Midway in the gear train of a micro steering servo, one gear must take the drive from a 12-tooth, module 0.12 pinion (tip 1.81 mm) and pass it on to a 37-tooth, module 0.15 wheel (tip 5.7 mm) with about 15 N at stall, at reductions of 51:12 and 37:13. It runs free, greased, at up to 1,770 rpm on a 1.2 mm hardened shaft, resting on a 1.45 mm shoulder from which heights count; both mates turn on one axis 3.78 mm away, the first reaching from -0.25 to 0.95, the second from 0.95 to 2.10. Another wheel turns 0.25 mm below the shoulder's level, the output gear's underside is at 2.35, the case's front wall stands 3.25 mm from the axis, and the yearly need is 1,500.

The front wall limits the wheel. Fifty-one teeth of module 0.12 come to 6.2 mm across the tips, which leaves 0.15 mm to the wall. The wheel is 0.7 mm thick and keeps 0.25 mm from the wheels below and above.

On top stands a 13-tooth pinion of module 0.15, 1.6 mm long, which spans the full face of the gear it drives. The whole part is 2.3 mm high, 0.05 mm short of the output gear, so it cannot climb off its mates.

The bore is 1.22 mm, a running fit on the shaft. It leaves a rim of only 0.28 mm below teeth 0.32 mm deep, so I shift the pinion outward by 0.6 module for thicker roots and case-harden the steel, 16MnCr5. Both sets of teeth are metal injection moulded together, which keeps them in line with each other. The bore is reamed before hardening and the ends are ground afterwards.

CAD program (CadQuery, mm):

```python
"""Second gear."""

import math
import cadquery as cq


class Mesh:
    def __init__(self, module, pinion, wheel, centres, pinion_shift, pinion_d, wheel_d, face, backlash):
        self.module, self.pinion, self.wheel, self.centres = module, pinion, wheel, centres
        self.pinion_shift, self.pinion_d, self.wheel_d = pinion_shift, pinion_d, wheel_d
        self.face, self.backlash = face, backlash


MOTOR_CENTRES, PIN_Y = 3.42, 3.78
MESHES = [
    Mesh(0.12, 9, 48, MOTOR_CENTRES, 0.45, 1.41, 5.88, 0.45, 0.04),
    Mesh(0.12, 12, 51, PIN_Y, 0.55, 1.81, 6.2, 0.7, 0.035),
    Mesh(0.15, 13, 37, PIN_Y, 0.6, 2.42, 5.7, 1.15, 0.025),
    Mesh(0.2, 9, 28, PIN_Y, 0.55, 2.38, 5.94, 2.3, 0.015),
]
PRESSURE_ANGLE, TIP_CLEARANCE, PINION_ROUND, WHEEL_ROUND = 20, 0.04, 0.3, 0.55  # the height of the roots' rounds is in modules
FACES = [mesh.face for mesh in MESHES]
WHEEL_GAP, END_PLAY = 0.25, 0.1  # with every gear at the end of its float, the wheels stay 0.1 apart
DECK_Z = 13.7
PAD_H = 0.15
WHEEL_Z = [DECK_Z + PAD_H + sum(FACES[:k]) + k * WHEEL_GAP for k in range(4)]
GEAR_H = [WHEEL_Z[2] - WHEEL_Z[0], WHEEL_Z[3] - WHEEL_Z[1] - END_PLAY / 2, WHEEL_Z[3] + FACES[3] + END_PLAY / 2 - WHEEL_Z[2]]
GEAR_BORES, BORE_BREAK = [0.82, 1.22, 0.81], 0.05


def polar(radius, degrees):
    return radius * math.cos(math.radians(degrees)), radius * math.sin(math.radians(degrees))


def involute(angle):
    return math.tan(angle) - angle


def gear_outline(module, teeth, shift, tip, root, root_round, first_tooth, backlash=0.0):
    """Involute spur teeth between two radii, with round roots; the first tooth points to the angle given."""
    alpha = math.radians(PRESSURE_ANGLE)
    base = module * teeth / 2 * math.cos(alpha)
    half = lambda r: math.degrees((math.pi / 2 + 2 * shift * math.tan(alpha) - backlash / module) / teeth + involute(alpha) - involute(math.acos(base / r)))
    foot = root + root_round * module
    flank = [foot + (tip - foot) * (k / 4) ** 1.5 for k in range(5)]
    outline = cq.Workplane("XY").moveTo(*polar(foot, first_tooth - half(foot)))
    for k in range(teeth):
        way = first_tooth + k * 360 / teeth
        outline = (
            outline.spline([polar(r, way - half(r)) for r in flank[1:]], includeCurrent=True)
            .threePointArc(polar(tip, way), polar(tip, way + half(tip)))
            .spline([polar(r, way + half(r)) for r in flank[-2::-1]], includeCurrent=True)
            .threePointArc(polar(root, way + 180 / teeth), polar(foot, way + 360 / teeth - half(foot)))
        )
    return outline.close()


MESH_WAYS = [270, 270, 90, 270]


def pinion_outline(stage):
    mesh = MESHES[stage]
    root = mesh.centres - mesh.wheel_d / 2 - TIP_CLEARANCE
    return gear_outline(mesh.module, mesh.pinion, mesh.pinion_shift, mesh.pinion_d / 2, root, PINION_ROUND, MESH_WAYS[stage])


def wheel_outline(stage):
    """The wheel takes the backlash, and the shift that the centres leave to it."""
    mesh, alpha = MESHES[stage], math.radians(PRESSURE_ANGLE)
    teeth = mesh.pinion + mesh.wheel
    working = math.acos(mesh.module * teeth / 2 * math.cos(alpha) / mesh.centres)
    shift = (involute(working) - involute(alpha)) * teeth / 2 / math.tan(alpha) - mesh.pinion_shift
    root = mesh.centres - mesh.pinion_d / 2 - TIP_CLEARANCE
    return gear_outline(mesh.module, mesh.wheel, shift, mesh.wheel_d / 2, root, WHEEL_ROUND, MESH_WAYS[stage] + 180 + 180 / mesh.wheel, mesh.backlash)


stage = 1

result = (
    wheel_outline(stage)
    .extrude(FACES[stage])
    .union(pinion_outline(stage + 1).extrude(GEAR_H[stage]))
    .faces(">Z")
    .workplane(origin=(0, 0, 0))
    .hole(GEAR_BORES[stage])
    .edges(cq.selectors.NearestToPointSelector((0, 0, 0)))
    .chamfer(BORE_BREAK)
)
```
